Upper half of the fork that holds a drone's tilting camera. Take the tilt axis as datum: x along it, y rearward, z up, in mm.

The camera head is 24.8 wide and sweeps a radius of 17.2. Its 6.5 trunnions end at x ±14.3, and the 9.0 collars at their roots end at x ±12.3. On the +x side a 2.8 square bar runs on from x 15.5 to 18.5. It must not turn, against 22 mN·m.

The fork's lower half joins at z 0 with 1.7 screws at (±18.4, 16) and (±9.5, 25), their tips at z 4.5. Four rubber dampers hang the fork from the hull. They need 4.8 holes in a 1.0 plate whose upper face is at z 9, at (±17.6, 7.5) and (±15.5, 25), with 5.8 lips on both faces. Two 0.8 leads rise to the hull near (0, 24).

When the arms fold, a 19.5 round motor pod stands each side, centred at x ±32.4, y 17.6. The hull's chest is at y 31. The whole camera hangs at about 13 g. 100,000 a year.

Because the fork parts on the tilt axis, each half carries half of the trunnion bores and the camera is simply laid in. Everything then moulds in one pull. At 13 g the loads are tiny, so an ABS shell with 1 mm walls, open below, is enough.

The bridge starts at y 18, 0.8 mm behind the camera's sweep. The arms run from x 13.5 to 21.7, which leaves just under 1 mm to the folded motor pods. The back ends at y 29.8, clear of the chest.

Round each trunnion is a knob with a half bore of 6.75 mm. In the +x knob two cheeks grip the square bar; 22 mN·m across 2.8 mm is about 8 N on a cheek.

The screws enter 1.35 mm holes, 5.2 mm deep, in 3.6 mm bosses, and a web ties each outer boss to its wall. A slot of 9 x 3.6 mm lets the leads move as the fork swings.

The part in build123d (millimetres):

```python
"""Yoke top."""

import math
from collections import defaultdict
from functools import cache
from build123d import *

THIN = 1.0
RIB = 1.0
DRAFT = 1.0
PIN_DRAFT = 0.6
RIB_R = 0.3
SHARP = 50
PILOT_D = 1.35
BOSS_D = 3.6
TRUNNION_D = 6.5
COLLAR_X = 12.3
YOKE_IN, YOKE_OUT, YOKE_BACK, YOKE_BRIDGE, YOKE_H = 13.5, 21.7, 29.8, 18, 9
KNOB_R, KNOB_X, CAP_R, CAP_X = 7, 18, 6.3, 23.4
YOKE_SCREWS = [(s * x, y) for x, y in ((18.4, 16), (9.5, 25)) for s in (1, -1)]
DAMPERS = [(s * x, y) for x, y in ((17.6, 7.5), (15.5, 25)) for s in (1, -1)]
DAMPER_NECK_D = 4.8
CABLE_SLOT_Y = 24
TILT_SERVO_X = -8
SERVO_REACH = 26.5
DRIVE_W = 2.8
DRIVE_H = 3


def tan(angle):
    return math.tan(math.radians(angle))


def both(half):
    """A whole outline from its +x half."""
    return [*half, *((-x, y) for x, y in reversed(half))]


def pair(solid):
    return [solid, solid.mirror(Plane.YZ)]


def rect(x, y, length, width, corner=0):
    """Corners of a rectangle about (x, y), cut off at 45 degrees if corner is given."""
    a, b = length / 2, width / 2
    half = [(a - corner, -b), (a, corner - b), (a, b - corner), (a - corner, b)] if corner else [(a, -b), (a, b)]
    return [(x + u, y + v) for u, v in both(half)]


def inset(points, by):
    """The outline with every edge moved inward."""
    edges = list(zip(points, [*points[1:], points[0]]))
    way = math.copysign(1, sum(a[0] * b[1] - b[0] * a[1] for a, b in edges))
    normals = [(way * (a[1] - b[1]) / math.dist(a, b), way * (b[0] - a[0]) / math.dist(a, b)) for a, b in edges]
    reach = [by / (1 + m[0] * n[0] + m[1] * n[1]) for m, n in zip([normals[-1], *normals], normals)]
    return [(x + k * (m[0] + n[0]), y + k * (m[1] + n[1])) for (x, y), m, n, k in zip(points, [normals[-1], *normals], normals, reach)]


def stack(*levels):
    """A flat-faced solid through outlines, each given as (points, z)."""
    rings = [[(x, y, z) for x, y in points] for points, z in levels]
    sides = [[a[k - 1], a[k], b[k], b[k - 1]] for a, b in zip(rings, rings[1:]) for k in range(len(a))]
    return Solid(Shell([Face(Wire.make_polygon(corners)) for corners in (rings[0], rings[-1], *sides)])).fix()


def block(points, z0, z1, draft=DRAFT, wall=0, level=None):
    """The outline (true at z0, or at level) drawn from z0 to z1, narrowing by the draft; wall insets it."""
    level, lean = z0 if level is None else level, math.copysign(1, z1 - z0) * tan(draft)
    return stack(*((inset(points, wall + (z - level) * lean), z) for z in (z0, z1)))


def along_x(points, reach=100):
    """A (y, z) outline drawn right across."""
    return Plane.YZ * block(points, -reach, reach, 0)


def pin(at, z0, z1, d, draft=PIN_DRAFT):
    """A boss or a core pin of diameter d at z0, narrowing toward z1."""
    plane, high = Plane((*at, z0), z_dir=(0, 0, z1 - z0)), abs(z1 - z0)
    return Solid.make_cone(d / 2, d / 2 - high * tan(draft), high, plane) if draft else Solid.make_cylinder(d / 2, high, plane)


def rod_x(x0, x1, d, y=0, z=0):
    return Plane.YZ * pin((y, z), x0, x1, d, 0)


def anywhere(at):
    return True


def off_parting(at):
    return abs(at.Z) > 0.01


def sharp_edges(shape, inside, where, turn=SHARP):
    """The shape's inside corners, or else its outside ones, whose middles lie where asked."""
    sides, found = defaultdict(list), []
    for face in shape.faces():
        for edge in face.edges():
            sides[edge].append(face)
    for edge, faces in sides.items():
        if where(at := edge @ 0.5):
            first, second = faces[0].normal_at(at), faces[-1].normal_at(at)
            if first.get_angle(second) > turn and shape.is_inside(at + (first - second) * 0.01) == inside:
                found.append(edge)
    return found


def add_rooted(part, solids, radius=RIB_R, where=anywhere):
    """Adds ribs or bosses, with a radius at their roots."""
    add(solids)
    boxes = [solid.bounding_box() for solid in solids]
    on_them = lambda at: any((at - box.center()).length < box.diagonal / 2 and solid.is_inside(at, 0.001) for solid, box in zip(solids, boxes))
    fillet(sharp_edges(part.part, True, lambda at: where(at) and on_them(at)), radius)


def cut(solids):
    add(solids, mode=Mode.SUBTRACT)


def yoke_skin(way, wall, radius=0):
    plan = both([(YOKE_IN, YOKE_BRIDGE), (YOKE_IN, 1), (YOKE_OUT, 1), (YOKE_OUT, YOKE_BACK - 2), (YOKE_OUT - 2, YOKE_BACK)])
    side = [(-1, -1), (-1, 4), (3.5 if way > 0 else 10, YOKE_H), (YOKE_BACK + 2, YOKE_H), (YOKE_BACK + 2, -1)]
    with BuildPart(mode=Mode.PRIVATE) as skin:
        add(block(plan, 0, way * (YOKE_H + 1), wall=wall))
        add(along_x([(y, way * z) for y, z in inset(side, wall)]), mode=Mode.INTERSECT)
        if radius:
            fillet(sharp_edges(skin.part, False, off_parting), radius)
        inner = COLLAR_X + 0.25 if not wall else YOKE_IN + wall
        with BuildSketch(mode=Mode.PRIVATE) as profile:  # the knob: a barrel and a domed cap
            with BuildLine():
                Polyline((CAP_X - wall, 0), (inner, 0), (inner, KNOB_R - wall), (KNOB_X - wall, KNOB_R - wall), (KNOB_X + 0.8 - wall, CAP_R - wall), (CAP_X - 2.4, CAP_R - wall), (CAP_X - 1.1 - 0.6 * wall, CAP_R - 1.2 - 0.6 * wall))
                TangentArc((CAP_X - wall, 0), (CAP_X - 1.1 - 0.6 * wall, CAP_R - 1.2 - 0.6 * wall), tangent=(0, 1))
            make_face()
        knob = revolve(profile.sketch, Axis.X, mode=Mode.PRIVATE)
        add(pair(knob & block(rect(inner + 10, 0, 20, 20), 0, way * YOKE_H, 1.5)))
    return skin.part


def yoke_bore():
    return rod_x(-YOKE_IN - 1.6, YOKE_IN + 1.6, TRUNNION_D + 0.25)


def yoke_half(way):
    with BuildPart(mode=Mode.PRIVATE) as half:
        add(yoke_skin(way, 0))
        cut(yoke_skin(way, THIN, THIN / 2))
        cut(yoke_bore())
        # Two cheeks that hold the square bar on the +x side
        start = TILT_SERVO_X + SERVO_REACH - DRIVE_H + 0.3
        add([block(rect((start + CAP_X) / 2, s * (DRIVE_W + RIB) / 2, CAP_X - start, RIB), 0, way * KNOB_R, -PIN_DRAFT) & yoke_skin(way, THIN / 2) for s in (1, -1)])
    return half.part


def yoke_bosses(way, d, draft):
    """The screws' bosses; a web ties each of the outer two to its wall."""
    x, y = YOKE_SCREWS[0]
    webs = pair(block(rect(x + 2, y, 4, d - 0.2), 0, way * YOKE_H, -draft))
    return [solid & yoke_skin(way, THIN / 2) for solid in (*(pin(at, 0, way * YOKE_H, d, -draft) for at in YOKE_SCREWS), *webs)]


@cache
def make_yoke_top():
    with BuildPart() as top:
        add(yoke_half(1))
        add_rooted(top, yoke_bosses(1, BOSS_D, PIN_DRAFT))
        cut([pin(at, 0, 5.2, PILOT_D, 0) for at in YOKE_SCREWS])
        cut([pin(at, YOKE_H - 1.5, YOKE_H + 1, DAMPER_NECK_D, 0) for at in DAMPERS])
        cut(block(rect(0, CABLE_SLOT_Y, 9, 3.6), YOKE_H - 1.5, YOKE_H + 1, 0))
    return top.part


result = make_yoke_top()
```
